- Moving part of a ball-guided slide, 10 mm stroke. 50 a year.
- Datum: ball-centre height (H), guide's middle (W), rear face of the front plate (L), slide in.
- Rail: 8 wide, top at H 3.3, L 7 to 62; its screws at L 14, 34, 54 are driven from above through this part.
- Balls: two rows at W ±4.5, 3 mm, eleven at 4 mm pitch, in 90 degree ways, loaded from the rear.
- Front plate and rear ball keeper: M2.5 screws at H 3.8, W ±7.
- Housing: floor at H -2.7, wall at W 9.9. A pocket in it spans L 25.5 to 43.5, out to W 17, floor H -0.4. In it, 4 mm stops on axis H 2, W 13.6 have faces at L 27 and 42.
- Users bolt probes on top: M3, 20 mm apart.
- Load: 540 N sideways at H 0, L 34.5; 30 N on the stops.

The table is a channel over the rail, 19 mm wide and 62 mm long, with a V raceway in each inner wall. The side load decides the material. 540 N on eleven balls puts 35 N on each contact, 3400 MPa; with the slide out the end ball sees 4000, against a usual static limit of 4200. Pushed at the top face, it would exceed that. So it is 16MnCr5, milled, case-hardened and ground. A slit at each raceway's root gives the wheel room, and the channel's inside corners are rounded 0.5 mm for the quench.

The roof is 3.6 mm thick and takes three M3 threads for probes, with three 4.2 mm holes beside them for the rail's screwdriver. The rail lies only 0.4 mm below the roof: with threads right through, a probe's screw more than 4 mm in would press on the rail, jam the slide and could dent the raceways. So the full thread ends 2.6 mm down, which gives a screw nearly five turns, and only the 2.5 mm tap drill goes through: a long screw stops in the roof. The threads are cut with a bottoming tap, whose lead of two turns at most takes the last 1 mm.

A lug 5 mm long reaches out between the stops: 15 mm between their faces less 5 leaves the 10 mm stroke. Cones at the raceways' rear ends lead the balls in, and both ends have M2.5 threads, 6 mm deep.

CAD program (OpenSCAD, mm):

```openscad
// Table. x points up and is H + 12.7, y points rearward and is L - 5, z runs across and is W + 10.

$fn = 96;
eps = 0.01;

COUNTERBORE = 4.2;  // M2
DRILL_POINT = 118;
EDGE = 0.3;  // broken edges and lead-ins
MOUTH = 0.2;  // chamfer on tapped and reamed holes

GUIDE_AT = 10;
RAIL_W = 8;
RAIL_TO = 57;
RAIL_SCREWS = [9, 29, 49];
BALL_D = 3;
BALL_H = 12.7;
BALL_GAP = 1;
BALL_ROW = RAIL_W / 2 + BALL_GAP / 2;
VEE = BALL_D / 2 * sqrt(2);  // from a ball's centre to the root of its 90 degree raceway
// slit at each root for the grinding wheel, and its reach from the ball's centre
RACE_RELIEF_W = 0.6;
RACE_RELIEF = VEE + 0.2;
// cone at the rear end of each raceway, where the balls go in
RACE_LEAD_D = 3.8;
RACE_LEAD_ANGLE = 60;
TABLE_W = 19;
TABLE_FOOT = 10.4;
TABLE_ROOF = 16.4;
TABLE_TOP = 20;
CHANNEL_W = RAIL_W + 2 * BALL_GAP;
ROOT_R = 0.5;  // the inside corners are rounded for the quench
// threads: nominal size, pitch, depth of thread, depth of the tap drill's full diameter
TABLE_SCREW_H = 16.5;
TABLE_SCREW_SPAN = 14;
TABLE_THREAD = [2.5, 0.45, 6, 7.5];
TOOL_HOLES = [0, 20, 40];
TOOL_THREAD = [3, 0.5, 2.6, 4];  // only the tap drill goes through the roof, so that a long screw stops short of the rail
LUG_FROM = 32;
LUG_L = 5;
LUG_REACH = 26.5;
LUG_FOOT = 12.8;
LUG_R = 2.1;
YOKE_GAP = 5;

near = GUIDE_AT - TABLE_W / 2;
far = GUIDE_AT + TABLE_W / 2;
height = TABLE_TOP - TABLE_FOOT;

// A tapped hole below z = 0; it ends in its tap drill.
module tapping(thread, mouth = MOUTH) {
    r = thread[0] / 2;
    core = (thread[0] - thread[1]) / 2;
    depth = thread[2];
    drilled = thread[3];
    rotate_extrude()
        polygon([
            [0, eps], [r + mouth, eps], [r + mouth, 0],
            if (mouth > 0) [r, -mouth],
            [r, -depth], [core, -depth], [core, -drilled],
            [0, -drilled - core / tan(DRILL_POINT / 2)]
        ]);
}

// A countersink below z = 0, down to its point.
module cone(d, angle) {
    rotate_extrude()
        polygon([[0, eps], [d / 2, eps], [d / 2, 0], [0, -d / 2 / tan(angle / 2)]]);
}

// A rectangle between two corners, rounded by r.
module rounded(from, to, r) {
    hull()
        for (x = [from[0] + r, to[0] - r], y = [from[1] + r, to[1] - r])
            translate([x, y]) circle(r);
}

// A block on z = 0 between two corners, with its top edges broken.
module block(from, to) {
    size = to - from;
    translate(from)
        hull() {
            cube([size[0], size[1], height - EDGE]);
            translate([EDGE, EDGE, 0])
                cube([size[0] - 2 * EDGE, size[1] - 2 * EDGE, height]);
        }
}

// The slide's cross-section, drawn in x and z, along the whole table.
module across() {
    translate([0, RAIL_TO + eps, 0])
        rotate([90, 0, 0])
            linear_extrude(RAIL_TO + YOKE_GAP + 2 * eps) children();
}

// The two square ways that the ball rows need, half in the rail and half in the table.
module raceways() {
    for (side = [-1, 1])
        translate([BALL_H, GUIDE_AT + side * BALL_ROW]) {
            circle(VEE, $fn = 4);
            square([RACE_RELIEF_W, 2 * RACE_RELIEF], center = true);
        }
}

// The fillets where the stop lug meets the table's side.
module lug_root() {
    difference() {
        translate([LUG_FROM - LUG_R, far - 2 * EDGE, 0])
            cube([LUG_L + 2 * LUG_R, LUG_R + 2 * EDGE, height]);
        for (y = [LUG_FROM - LUG_R, LUG_FROM + LUG_L + LUG_R])
            translate([y, far + LUG_R, 0]) {
                translate([0, 0, -eps]) cylinder(r = LUG_R, h = height + 2 * eps);
                translate([0, 0, height - EDGE])
                    cylinder(r1 = LUG_R, r2 = LUG_R + EDGE + eps, h = EDGE + eps);
            }
    }
}

// In y and z, with the stop lug.
module table_body() {
    translate([TABLE_FOOT, 0, 0])
        rotate([90, 0, 90]) {
            block([-YOKE_GAP, near], [RAIL_TO, far]);
            block([LUG_FROM, far - 2], [LUG_FROM + LUG_L, LUG_REACH]);
            lug_root();
        }
}

difference() {
    table_body();

    // under the lug
    across() rounded([TABLE_FOOT - 2, far], [LUG_FOOT, LUG_REACH + 2], ROOT_R);
    // channel
    across()
        rounded([TABLE_FOOT - 2, GUIDE_AT - CHANNEL_W / 2],
                [TABLE_ROOF, GUIDE_AT + CHANNEL_W / 2], ROOT_R);
    across() raceways();

    for (side = [-1, 1])
        translate([BALL_H, RAIL_TO, GUIDE_AT + side * BALL_ROW])
            rotate([-90, 0, 0]) cone(RACE_LEAD_D, RACE_LEAD_ANGLE);

    // for the driver
    for (y = RAIL_SCREWS)
        translate([TABLE_ROOF - eps, y, GUIDE_AT])
            rotate([0, 90, 0])
                cylinder(d = COUNTERBORE, h = TABLE_TOP - TABLE_ROOF + 2 * eps);

    for (y = TOOL_HOLES)
        translate([TABLE_TOP, y, GUIDE_AT])
            rotate([0, 90, 0]) tapping(TOOL_THREAD);

    for (side = [-1, 1]) {
        w = GUIDE_AT + side * TABLE_SCREW_SPAN / 2;
        translate([TABLE_SCREW_H, -YOKE_GAP, w])
            rotate([90, 0, 0]) tapping(TABLE_THREAD, 0);
        translate([TABLE_SCREW_H, RAIL_TO, w])
            rotate([-90, 0, 0]) tapping(TABLE_THREAD, 0);
    }
}
```
